Two batteries stand on the steel floor of a small truck, one on each side. This part keeps a battery from sliding forward out of its bay.

Measured forward from the end of the bay:
- Battery: flat end 132 mm wide, 160 mm high, mass 10.5 kg. It is lowered in from above.
- Hold-down: a steel bar across the middle of the battery's top, drawn down to the floor by an M6 rod on each side.
- Caster nut: 28 mm across its corners, on the floor, centred 28 mm ahead of the bay and 8 mm off the battery's centreline. A spanner has to turn it.
- Floor: 6 mm steel plate, welding allowed.
- Load: a knock of 5 g, 520 N.
- The plastic case must not be cut or pierced.

Two per truck, so 400 a year.

The knock acts 80 mm up and would tip the battery over a low plate, but the bar holds it down. Only the foot of the battery needs holding, so a low upright plate is enough: 90 wide, 25 high and 6 thick. Its broad flat face spreads the knock over the case, and 4 mm radii on the top corners take off their points. The long top edge on the battery's side, left sharp by the laser, could cut the case as the battery comes down, so it is ground to a 1 mm round before the plate is coated. The round runs on over the corners and down both ends.

The caster nut reaches to 14 mm from the bay. The 6 mm plate leaves 8 mm between them for a thin spanner. A folded angle with a foot would stand in that gap.

The plate is welded to the floor along the front of its lower edge only, with a 4 mm fillet: a bead on the other side would stand in the battery's way. The caster nut is 8 mm high, so the spanner can grip it above the bead. Even with the whole 520 N at its top, bending there is 520 × 25 / (90 × 6² / 6) = 24 MPa in the plate and 520 × 25 / (90 × 2.8² / 6) = 111 MPa in the weld's 2.8 mm throat, so plain S235 will do. It is laser-cut and powder coated with the floor.

The model, in CadQuery:

```python
"""Battery stop. x = 0 is the end of the bay and forward is -X; z = 0 is the top of the floor."""

import cadquery as cq

result = (
    cq.Workplane("XY", origin=(-6, 0, 0))
    .box(6, 90, 25, centered=(False, True, False))
    .edges("|X and >Z")
    .fillet(4)
    .edges(">X and >Z")  # the battery's side; the round runs on over the corners and down the ends
    .fillet(1)
)
```
